This part of an inverter carries 1,400 W from two power modules to 300 m³/h of 40 °C air, staying under 95 °C within 260×290×100 mm; 2,000 are needed yearly. From the mounting face's centre, x across the air, the modules centre on (−3.5, ±50), each with four M5×12 to M5×16 screws on 110×50 through 3 mm flanges at 6 N m, M3, M4 and M6 points lie at (−3.5, ±90), (−73.5, ±81) and (16.5, ±100), and M4 duct screws enter 6 below the face, four per end at 70 pitch, three per side at 100. Flush heat pipes, 9.8×4.7 with 0.1 of epoxy around and 1 free endwise, run straight at y ±10 (x −98 to 94) and as radius-24 Us, crossing at y ±35 with legs at x −87.5 and 90.5, and at ±60 with legs at −48 and 41, ending at y ±112.5.

Heat has to cross from a small seat into a lot of air, so plate and fins are one piece of 6063, milled from bar and skived. The 64 fins, 72 mm high and 1.2 mm thick at 3.5 mm pitch, give 2.36 m² with no joint at their roots. The air runs between them at about 8 m/s.

The screws set the plate's thickness. An M5 × 16 reaches 13 mm past the flange, so the holes are tapped 14.5 mm and drilled 16 mm. An 18 mm plate leaves 2 mm below them and keeps them blind.

Each groove is the pipe plus its bed: 9.8 + 2 × 0.1 = 10 mm wide and 4.7 + 0.1 = 4.8 mm deep, and 1 mm longer than the pipe at each end. Floor corners of 2.5 mm follow the pipe's rounded sides, so the epoxy stays thin there. At least 2.5 mm of metal remains between a groove and any screw hole's wall.

CAD program (CadQuery, mm):

```python
"""Finned base. The fins' tips lie at z = 0 and the mounting face, upward, at z = 90; x and y run from its centre."""

from math import pi
import cadquery as cq

WIDTH, LENGTH, BASE_T = 230, 260, 18  # across the fins, along them, plate
CORNER_R, EDGE_BREAK = 1, 0.5
FIN_COUNT, FIN_PITCH, FIN_T, FIN_H, FIN_L = 64, 3.5, 1.2, 72, 256
HEIGHT = FIN_H + BASE_T
TUBE_D = 8
BEND_R = 3 * TUBE_D
PIPE_T = 4.85  # as pressed
PIPE_W = round(PIPE_T + pi * (TUBE_D - PIPE_T) / 2, 1)  # 9.8: a flat oval with the tube's perimeter
BOND = 0.1  # epoxy under and beside each pipe, kept by glass beads of that size
SKIM = 0.15  # comes off face, pipes and epoxy together after the cure and leaves 0.35 of wall
GROOVE_W, GROOVE_END_R = PIPE_W + 2 * BOND, 3.5
GROOVE_DEPTH, GROOVE_FLOOR_R = BOND + PIPE_T - SKIM, 2.5  # the floor matches the pressed pipe
STRAIGHT_AT, STRAIGHT_L = (-2, 10), 194  # middle of each run; the second lies at -y
LARGE_AT, LARGE_SPAN = (1.5, 35), 178
SMALL_AT, SMALL_SPAN = (-3.5, 60), 89
LEG_END_Y = 113.5
THREADS = {3: (0.5, 6, 9), 4: (0.7, 8, 11), 5: (0.8, 14.5, 16), 6: (1, 10, 13)}
MOUTH_BREAK = 0.2
MODULE_AT, MODULE_HOLES, MODULE_THREAD = (-3.5, 50), (110, 50), 5  # seat of a 17 mm IGBT module
AUX_HOLES = {3: (-3.5, 90), 4: (-73.5, 81), 6: (16.5, 100)}  # for sensor, board post and earth lug
EDGE_THREAD, EDGE_HOLE_DROP = 4, 6  # for duct and brackets
END_HOLE_COUNT, END_HOLE_PITCH = 4, 70
SIDE_HOLE_COUNT, SIDE_HOLE_PITCH = 3, 100


def pair(x, y):
    """Two places on the mounting face, one to each side of its middle."""
    return [(x, y), (x, -y)]


FACE_HOLES = {size: pair(*at) for size, at in AUX_HOLES.items()}
FACE_HOLES[MODULE_THREAD] = [
    (x + i * MODULE_HOLES[0] / 2, y + j * MODULE_HOLES[1] / 2)
    for x, y in pair(*MODULE_AT)
    for i in (-1, 1)
    for j in (-1, 1)
]


def straight_groove():
    """The room of a straight groove, down from z = 0."""
    return (
        cq.Workplane("XY")
        .rect(STRAIGHT_L, GROOVE_W)
        .extrude(-GROOVE_DEPTH)
        .edges("|Z")
        .fillet(GROOVE_END_R)
        .faces("<Z")
        .edges()
        .fillet(GROOVE_FLOOR_R)
    )


def u_groove(span, run_y):
    """The room of a U-shaped groove, down from z = 0."""
    leg = LEG_END_Y - run_y
    half = GROOVE_W / 2
    outer, inner = span / 2 + half, span / 2 - half
    return (
        cq.Workplane("XY")
        .polyline(
            [
                (-outer, leg),
                (-outer, -half),
                (outer, -half),
                (outer, leg),
                (inner, leg),
                (inner, half),
                (-inner, half),
                (-inner, leg),
            ]
        )
        .close()
        .extrude(-GROOVE_DEPTH)
        # Inside of the bends, outside of the bends, ends
        .edges("|Z exc (<Y or >Y)")
        .fillet(BEND_R - half)
        .edges("|Z and <Y")
        .fillet(BEND_R + half)
        .edges("|Z and >Y")
        .fillet(GROOVE_END_R)
        .faces("<Z")
        .edges()
        .fillet(GROOVE_FLOOR_R)
    )


def tapped_hole(size):
    """The room of one blind tapped hole, down from z = 0."""
    pitch, tapped, drilled = THREADS[size]
    thread_r, drill_r = size / 2, (size - pitch) / 2
    return (
        cq.Workplane("XZ")
        .polyline(
            [
                (0, 0),
                (thread_r + MOUTH_BREAK, 0),
                (thread_r, -MOUTH_BREAK),
                (thread_r, -tapped),
                (drill_r, -tapped),
                (drill_r, -drilled),
                (0, -drilled),
            ]
        )
        .close()
        .revolve(360, (0, 0, 0), (0, 1, 0))
        .val()
    )


# Plate
base = (
    cq.Workplane("XY", origin=(0, 0, FIN_H))
    .rect(WIDTH, LENGTH)
    .extrude(BASE_T)
    .edges("|Z")
    .fillet(CORNER_R)
    .faces(">Z")
    .edges()
    .chamfer(EDGE_BREAK)
)

# Grooves
for room, (x, y) in (
    (straight_groove(), STRAIGHT_AT),
    (u_groove(LARGE_SPAN, LARGE_AT[1]), LARGE_AT),
    (u_groove(SMALL_SPAN, SMALL_AT[1]), SMALL_AT),
):
    room = room.translate((x, y, HEIGHT))
    base = base.cut(room).cut(room.mirror("XZ"))

# Blind tapped holes
for size, mouths in FACE_HOLES.items():
    hole = tapped_hole(size)
    base = (
        base.copyWorkplane(cq.Workplane("XY", origin=(0, 0, HEIGHT)))
        .pushPoints(mouths)
        .cutEach(lambda loc: hole.moved(loc), True)
    )

edge_hole = tapped_hole(EDGE_THREAD)
for side, pitch, count in (
    ("<Y", END_HOLE_PITCH, END_HOLE_COUNT),
    (">Y", END_HOLE_PITCH, END_HOLE_COUNT),
    ("<X", SIDE_HOLE_PITCH, SIDE_HOLE_COUNT),
    (">X", SIDE_HOLE_PITCH, SIDE_HOLE_COUNT),
):
    base = (
        base.faces(side)
        .workplane(origin=(0, 0, HEIGHT - EDGE_HOLE_DROP))
        .rarray(pitch, 1, count, 1)
        .cutEach(lambda loc: edge_hole.moved(loc), True)
    )

# Skived fins
fins = cq.Workplane("XY").rarray(FIN_PITCH, 1, FIN_COUNT, 1).rect(FIN_T, FIN_L).extrude(FIN_H)

result = base.union(fins)
```
